A gloved hand turns a gas valve by this piece with up to 2 N m, and a careless 5 N m mustn't break it. Measured down from its top face, a knurled 16 mm brass insert reaches from 10 to 20 mm, with a 19 mm flange on its lowest 1.5 mm, and an 18.5 mm wide lock nut sits on it up to 5 mm; the top is closed by a plug 2.5 mm thick and 47.9 mm across, with six scallops of 12.65 mm radius centred 31.9 mm from the axis, whose two legs, 8 mm wide, hook under an edge at 18.5 mm down and 19.4 mm out. From below, a 16 mm bonnet neck rises to 20.6 mm and stops the insert, and a 30 mm nut lies at 36 mm. It serves at −10 to 71 °C, 1,200 a year.

Milling six flutes on 1,200 knobs a year is too much labour, so the knob is moulded in ABS over its brass insert. At 53 mm across, 2 N m takes 2,000 / 26.5 = 75 N at the rim, and the flutes keep a glove from slipping.

The inside is cored to follow the flutes, with a wall of about 3 mm round them, because a solid knob would sink as it cools. The mould parts at the widest point; below it a cone narrows to 44 mm, and the flutes have 1° of draft both ways.

A 2.5 mm web carries the hub round the insert. It joins the shell only at the six flutes, and the plug's legs pass through the gaps between. At 5 N m these joins share 5,000 / 19.4 = 258 N over about 114 mm², or 2.3 MPa.

The underside is open to 40 mm, so the bonnet's neck can reach the insert's flange.

The part in build123d (millimetres):

```python
"""Valve knob. z = 0 is its foot and z runs up; the top face, from which the brief measures down, is at z = 26."""

from math import radians, tan
from build123d import *

TOWER_TOP = 91
TRAVEL = 8
INSERT_Z = TOWER_TOP + TRAVEL
KNOB, KNOB_FOOT, KNOB_ROUND, FLUTES, FLUTE_R, FLUTE_ROOT, DRAFT = 53, 44, 1.8, 6, 10, 43.8, 1
KNOB_Z = 68.5
KNOB_LONG = 50.5
KNOB_BORE, KNOB_ROOM, FLUTE_WALL, KNOB_WEB, HUB, HUB_ROUND = 40, 47, 3.1, 2.5, 21.5, 1
INSERT = 16
INSERT_LONG = 10
INSERT_FLANGE_THICK = 1.5
WEB = 38.8
PLUG_THICK = 2.5
PLUG_LEDGE = 0.6
LEAN, KNOB_WEB_Z = tan(radians(DRAFT)), INSERT_Z + INSERT_FLANGE_THICK - KNOB_Z
WEB_DEEP = KNOB_LONG - KNOB_WEB_Z
VALVE_KNOB_LONG = 26
VALVE_KNOB_CONE = 11


def rod(d, z0, z1, mode=Mode.ADD):
    with Locations((0, 0, (z0 + z1) / 2)):
        Cylinder(d / 2, abs(z1 - z0), mode=mode)


def bore(d, z0, z1):
    rod(d, z0, z1, Mode.SUBTRACT)


def rounds(piece, *circles):
    """The round edges on the axis that are given as (diameter, height)."""
    edges = piece.edges().filter_by(GeomType.CIRCLE)
    return [e for e in edges for d, z in circles if abs(2 * e.radius - d) < 1e-3 and (e.arc_center - (0, 0, z)).length < 1e-3]


def drafted(d, z0, z1, mode=Mode.ADD, opening=False):
    """A moulded round of diameter d at z0 that narrows, or opens, toward z1."""
    far = d / 2 + abs(z1 - z0) * LEAN * (1 if opening else -1)
    with Locations((0, 0, (z0 + z1) / 2)):
        Cone(*((d / 2, far) if z1 > z0 else (far, d / 2)), abs(z1 - z0), mode=mode)


def knob_room(long, cone):
    """The room that is cored from the top, an even wall inside the flutes."""
    floor = 0.3 * cone
    with BuildPart() as room:
        drafted(KNOB_ROOM, long, cone)
        with Locations((0, 0, (floor + cone) / 2)):
            Cone(KNOB_BORE / 2 + 1.2, KNOB_ROOM / 2 - (long - cone) * LEAN, cone - floor)
        with PolarLocations(FLUTE_ROOT / 2 + FLUTE_R, FLUTES):
            drafted(2 * (FLUTE_R + FLUTE_WALL), long, 0, Mode.SUBTRACT, opening=True)
    return room.part


def plug_blank(grow):
    """The fluted outline of the plug and of its seat, hanging from z = 0."""
    with BuildPart() as blank:
        drafted(KNOB_ROOM + 2 * grow, 0, -PLUG_THICK)
        with PolarLocations(FLUTE_ROOT / 2 + FLUTE_R, FLUTES):
            drafted(2 * (FLUTE_R + FLUTE_WALL - grow), 0, -PLUG_THICK, Mode.SUBTRACT, opening=True)
    return blank.part


long = VALVE_KNOB_LONG
cone = VALVE_KNOB_CONE

web_z = long - WEB_DEEP
hub_top = web_z + INSERT_LONG - INSERT_FLANGE_THICK
with BuildPart() as knob:
    drafted(KNOB, cone, long)
    fillet(knob.edges().group_by(Axis.Z)[-1], KNOB_ROUND)
    with Locations((0, 0, cone / 2)):
        Cone(KNOB_FOOT / 2, KNOB / 2, cone)
    with PolarLocations(FLUTE_ROOT / 2 + FLUTE_R, FLUTES):
        for end in (0, long):
            drafted(2 * FLUTE_R, cone, end, Mode.SUBTRACT, opening=True)
    add(knob_room(long, cone), mode=Mode.SUBTRACT)
    drafted(KNOB_BORE, 0, web_z, Mode.SUBTRACT)
    drafted(WEB, web_z, web_z + KNOB_WEB)
    drafted(HUB, web_z + KNOB_WEB, hub_top)
    fillet(rounds(knob, (HUB, web_z + KNOB_WEB)), HUB_ROUND)
    bore(INSERT, web_z, hub_top)
    add(Pos(0, 0, long) * plug_blank(PLUG_LEDGE), mode=Mode.SUBTRACT)

result = knob.part
```
